An antenna probe is carried before a robot's tool face by two plates on spacers: one on the flange, one under the probe. Make one design that serves at both places, 1,000 a year. Its centre is the tool axis, and the probe points to 0°.

- Flange: four M6 threads on a 50 mm circle from 45°, and a 6 mm dowel on it at 270°.
- A centring disc with a 12.08 mm spigot, 4 mm long, is pressed into the lower plate.
- Probe: 25 g, base 24 x 24 mm, centred 50 mm from the axis. Two M4 threads 14 mm apart, square to its direction.
- Three M4 spacers, 7 mm across flats, join the plates.
- It should reflect radio waves as little as possible.
- Load: the probe's weight and the arm's movements.

Metal would reflect the field that the probe measures, so the plate is acetal. It is flat, and I have it laser-cut 4 mm thick, which matches the centring disc's spigot. Only the centre and dowel holes are reamed, since they set the position.

One outline has to reach both the flange screws and the probe. I make it a fan: a hub of 34 mm radius round the flange's circle, opening to a rim of 84 mm radius over 96°.

The spacers are mine to place. They stand 74 mm from the axis at −38°, 0° and 38°, so the outer two are 91 mm apart and keep the probe from twisting. The 10 mm from their centres to the rim covers the spacers' seats.

Each plate has all the holes, and leaves some unused. That costs a few seconds of cutting and saves a second part number.

CAD program (CadQuery, mm):

```python
"""Probe plate."""

import math
import cadquery as cq

SEAT_PLAY = 0.02  # by which the reamed dowel hole exceeds the dowel's nominal size
CLEARANCE = {2: 2.4, 2.5: 2.9, 3: 3.4, 4: 4.5, 5: 5.5, 6: 6.6, 8: 9, 10: 11}
TOOL_CIRCLE = 50
TOOL_DOWEL = 6
FAN_R, FAN_ANGLE, FAN_HUB, FAN_PLATE = 84, 48, 34, 4
FAN_POST_R = 74
FAN_POST_ANGLES = (-38, 0, 38)
CENTRING_SPIGOT = 12
PROBE_AT = 50
PROBE_SCREWS = [(PROBE_AT, -7), (PROBE_AT, 7)]


def polar(r, angle):
    return r * math.cos(math.radians(angle)), r * math.sin(math.radians(angle))


def make_probe_plate():
    plate = (
        cq.Workplane("XY")
        .moveTo(*polar(FAN_R, -FAN_ANGLE))
        .threePointArc((FAN_R, 0), polar(FAN_R, FAN_ANGLE))
        .lineTo(*polar(FAN_HUB, 115))
        .threePointArc((-FAN_HUB, 0), polar(FAN_HUB, 245))
        .close()
        .extrude(FAN_PLATE)
    )
    top = plate.faces(">Z").workplane(origin=(0, 0, FAN_PLATE))
    return (
        top.polarArray(TOOL_CIRCLE / 2, 45, 360, 4)
        .hole(CLEARANCE[6])
        .pushPoints([polar(FAN_POST_R, angle) for angle in FAN_POST_ANGLES] + PROBE_SCREWS)
        .hole(CLEARANCE[4])
        # centring disc
        .pushPoints([(0, 0)])
        .hole(CENTRING_SPIGOT)
        # tool dowel
        .pushPoints([polar(TOOL_CIRCLE / 2, 270)])
        .hole(TOOL_DOWEL + SEAT_PLAY)
    )


result = make_probe_plate()
```
